- Closes the round screw room in the elbow hub of a robot's lower arm, so that scale and splashes stay off the screws inside.
- Hub face: flat, 233 mm across, with an opening of 182 mm.
- Eight M8 threads, 13 mm deep, evenly spaced on a 206 mm circle.
- The screw heads and seal cap inside lie at least 29 mm below the face.
- The grease has its own seal, so no pressure acts here. Loose bars may knock against the outside.
- It comes off for service of the joint.
- The hub is painted cast iron.
- Quantity: 400 a year.

This is a lid that must survive knocks, so I make it a thick aluminium A356 sand casting rather than thin sheet. At 400 a year a simple pattern is enough, and the shape needs no core.

It is 230 mm across, just inside the hub's edge, and 16 mm high. The top slopes down towards the rim, so a bar slides off. A recess 7 mm deep underneath saves metal and leaves a 9 mm roof. It also limits milling to a ring, which overlaps the hub's face by more than 20 mm all round.

Eight 9 mm holes match the threads. Each has a 16 mm spot face, cut down to 10 mm above the joint, because the sloping top would otherwise tilt the screw heads.

CAD program (build123d, mm):

```python
"""Elbow cover."""

import math
from build123d import *

ARM_L = 1150
STOCK = 3  # on the machined faces of castings
CLEAR = {3: 3.4, 4: 4.5, 5: 5.5, 6: 6.6, 8: 9, 10: 11, 12: 13.5, 16: 17.5, 20: 22}
TOP = (Align.CENTER, Align.CENTER, Align.MAX)
TURNS = {"+X": (0, 90, 0), "-X": (0, -90, 0), "+Y": (-90, 0, 0), "-Y": (90, 0, 0), "+Z": (0, 0, 0), "-Z": (180, 0, 0)}


def facing(way, x=0, y=0, z=0):
    """A place at x, y, z whose own z points that way."""
    return Location((x, y, z), TURNS[way])


def polar(r, angle):
    return r * math.cos(math.radians(angle)), r * math.sin(math.radians(angle))


def circle(place, d, n, start=0):
    """n places on a bolt circle."""
    return [place * Pos(*polar(d / 2, start + 360 * k / n)) for k in range(n)]


def lifted(places, h):
    return [place * Pos(0, 0, h) for place in places]


ARM_FAR = -112
ELBOW_HUB = dict(z=ARM_L, face=-232, r=(123, 126, 117), rim=ARM_FAR, rooms=(115, 91), floor=(-168, -190), cover=115, pcd=206, n=8, start=0)
COVER_H, COVER_SEAT = 16, 10


def bore(places, d, depth, above=0):
    """Plain holes, down from each place."""
    with Locations(*lifted(places, above)):
        Cylinder(d / 2, depth + above, align=TOP, mode=Mode.SUBTRACT)


def faced(place):
    """Takes off the stock that stands above a place."""
    split(bisect_by=Plane(place), keep=Keep.BOTTOM)


def outline(points, r=0, plane=Plane.XY):
    """A polygon with rounded corners."""
    if sum(a[0] * b[1] - a[1] * b[0] for a, b in zip(points, [*points[1:], points[0]])) < 0:
        points = points[::-1]
    with BuildSketch(plane) as sketch:
        Polygon(*points, align=None)
        if r:
            fillet(sketch.vertices(), r)
    return sketch.sketch


def spun(place, points, mode=Mode.ADD, r=0):
    """A profile of (radius, height) turned about the z axis of a place."""
    plane = Plane(place)
    upright = Plane(plane.origin, x_dir=plane.x_dir, z_dir=-plane.y_dir)
    with BuildSketch(upright) as sketch:
        add(outline(points))
        if r:
            fillet(sketch.vertices().filter_by(lambda v: v.X > 0.01), r)
    revolve(sketch.sketch, Axis(plane.origin, plane.z_dir), mode=mode)


def cover_screws(hub, place):
    return circle(place, hub["pcd"], hub["n"], hub["start"])


def cover_body(hub):
    r = hub["cover"]
    with BuildPart() as part:
        spun(Location(), [(r - 33, -STOCK), (r - 0.5, -STOCK), (r, 7), (r - 3, 10), (r - 31, COVER_H), (0, COVER_H), (0, 7), (r - 38, 7), (r - 34, 3)])
    return part.part


hub = ELBOW_HUB

with BuildPart() as part:
    add(cover_body(hub))
    faced(facing("-Z"))
    bore(cover_screws(hub, Pos(0, 0, COVER_SEAT)), 16, 0, COVER_H)
    bore(cover_screws(hub, Pos(0, 0, COVER_SEAT)), CLEAR[8], COVER_SEAT)

result = part.part
```
